Please enclose the brake motor at the back of a dispensing robot's moving head. Dimensions are from the motor's flange plane, its axis height and the middle of the head; right and left as seen from the front.

The motor is 56.4 mm square, sits 13 mm right of the middle and reaches 85 mm back with its brake. The head's body is 98 mm wide and its back face lies 15 mm behind the flange plane. A top plate lies 38 mm above the axis, and a floor plate closes the underside. Both are fixed by M3 screws 45 mm each side of the middle, 24 and 80 mm back.

On the rear wall, a cable chain's bracket needs M3 threads 3 and 15 mm right, 11.3 mm above the axis; it pulls with about 5 N. Leads need an 18 mm grommet hole 31 mm left, 25 mm above the axis.

A fixed chain runs 92 mm back, and nothing may hang lower than 50 mm below the axis. Volume: 600 a year.

Three walls with screws in both ends suit a short length of extrusion better than a bent box with tabs. The section is a U in 6063-T6, open toward the head's body and as wide as it, 98 mm.

The rear wall's outer face is 89 mm back. With 3 mm of wall this leaves 1 mm behind the brake and 3 mm to the fixed chain, so neither can grow. Four beads run the full height inside the side walls and take the M3 screws of both plates, so no nuts or inserts are needed. The beads clear the offset motor by 0.5 mm.

Sawn to 77 mm, the hood reaches 39 mm below the axis and leaves 10.8 mm under the motor. The bracket's M3 threads go straight through the rear wall: six turns, ample for 5 N. Each side has five flutes, 0.8 mm deep. Sawing, drilling and tapping finish it before anodising.

CAD program (CadQuery, mm):

```python
"""Motor hood. From the middle of the head x points left, as seen from the front; y points forward from the motor's flange plane,
and z up from the hood's lower end, 39 mm below the motor's axis."""

import math
import cadquery as cq

BRIDGE_TOP = 476
X_AT = 51
HEAD_OFF = 36  # the head's middle stands this far right of the slide that carries it
HEAD_X = X_AT + HEAD_OFF
HARNESS_HOLE = 18
X_FLANGE_Y = 491.5
BEAM_LAND = 3  # height of the raised land under the chain
X_CHEEK_SPAN = (32, 48.5)
Z_MID, Z_FLANGE_Y = 417, 428  # middle of the rail; motor flange
Z_ENDS = (-123, 152)
Z_HALF = 49
Z_BACK = Z_FLANGE_Y - (X_FLANGE_Y - X_CHEEK_SPAN[1])
Z_PLATE_R = 3
Z_SCREW_Y = 45
HOOD_H, HOOD_BACK, HOOD_WALL, HOOD_BEAD, HOOD_SCREW_ZS = 77, -89, 3, 7.3, (-24, -80)
HOOD_FLUTES, HOOD_FLUTE_PITCH, HOOD_FLUTE_W, HOOD_FLUTE_DEEP = 5, 11, 5, 0.8
HOOD_CABLE_AT = (31, 64)
LINK_PITCH = 22
LINK_H = 20
LINK_BEND = 30
CHAIN_X = -108
CHAIN_Z = BRIDGE_TOP + BEAM_LAND + LINK_H / 2 + 0.2
LOWER_LINKS = 14
UPPER_LINKS = 4
LINK_HEADINGS = [0] * LOWER_LINKS + list(range(LINK_BEND, 180, LINK_BEND)) + [180] * UPPER_LINKS
CHAIN_END = (CHAIN_X + LINK_PITCH * sum(math.cos(math.radians(a)) for a in LINK_HEADINGS),
             CHAIN_Z + LINK_PITCH * sum(math.sin(math.radians(a)) for a in LINK_HEADINGS))
CHAIN_SCREW_X = 16
SHELF_SCREWS = (12, 19)
THREAD_PITCH = {3: 0.5}


def pair(pitch, middle=0):
    return [middle - pitch / 2, middle + pitch / 2]


def mirrored(half):
    """The corners of one half, and of its image in the y axis."""
    return [*half, *[(-x, y) for x, y in half[::-1]]]


HOOD_SCREW_GRID = [(x, y) for x in pair(2 * Z_SCREW_Y) for y in HOOD_SCREW_ZS]


def hood_section():
    inner, bead = Z_HALF - HOOD_WALL, Z_HALF - HOOD_BEAD
    front, rear = HOOD_SCREW_ZS[0] - HOOD_BEAD / 2, HOOD_SCREW_ZS[1] + HOOD_BEAD / 2
    return cq.Workplane("XY").polyline(mirrored([
        (Z_HALF, HOOD_BACK), (Z_HALF, Z_BACK), (inner, Z_BACK), (inner, front + HOOD_BEAD), (bead, front + HOOD_BEAD), (bead, front), (inner, front),
        (inner, rear), (bead, rear), (bead, HOOD_BACK + HOOD_WALL)])).close()


HOOD_BOTTOM = Z_MID + Z_ENDS[1] - HOOD_H
SHELF_AT = (CHAIN_END[0] - CHAIN_SCREW_X, Z_FLANGE_Y - HOOD_BACK, CHAIN_END[1] - LINK_H / 2)  # top of the chain bracket, at the hood
SHELF_SCREW_Z = SHELF_AT[2] - SHELF_SCREWS[1] - HOOD_BOTTOM

bottom = cq.Workplane("XY")
top = cq.Workplane("XY", origin=(0, 0, HOOD_H))
back = cq.Workplane("XZ", origin=(0, HOOD_BACK, 0))

flutes = (
    cq.Workplane("XY", origin=(0, sum(HOOD_SCREW_ZS) / 2, 0))
    .rarray(2 * Z_HALF, HOOD_FLUTE_PITCH, 2, HOOD_FLUTES)
    .rect(2 * HOOD_FLUTE_DEEP, HOOD_FLUTE_W)
    .extrude(HOOD_H)
)

hood = hood_section().extrude(HOOD_H).edges("|Z").edges("<Y").fillet(Z_PLATE_R).cut(flutes)

# floor screws
hood = hood.copyWorkplane(bottom).pushPoints(HOOD_SCREW_GRID).circle(3 / 2).cutBlind(6)
hood = hood.copyWorkplane(bottom).pushPoints(HOOD_SCREW_GRID).circle((3 - THREAD_PITCH[3]) / 2).cutBlind(6 + 3 * THREAD_PITCH[3])

# top plate screws
hood = hood.copyWorkplane(top).pushPoints(HOOD_SCREW_GRID).circle(3 / 2).cutBlind(-7)
hood = hood.copyWorkplane(top).pushPoints(HOOD_SCREW_GRID).circle((3 - THREAD_PITCH[3]) / 2).cutBlind(-(7 + 3 * THREAD_PITCH[3]))

# chain bracket
hood = (
    hood.copyWorkplane(back)
    .pushPoints([(x, SHELF_SCREW_Z) for x in pair(SHELF_SCREWS[0], HEAD_X - SHELF_AT[0])])
    .circle(3 / 2)
    .cutBlind(-HOOD_WALL)
)

# cables
hood = hood.copyWorkplane(back).pushPoints([HOOD_CABLE_AT]).circle(HARNESS_HOLE / 2).cutBlind(-HOOD_WALL)

result = hood
```
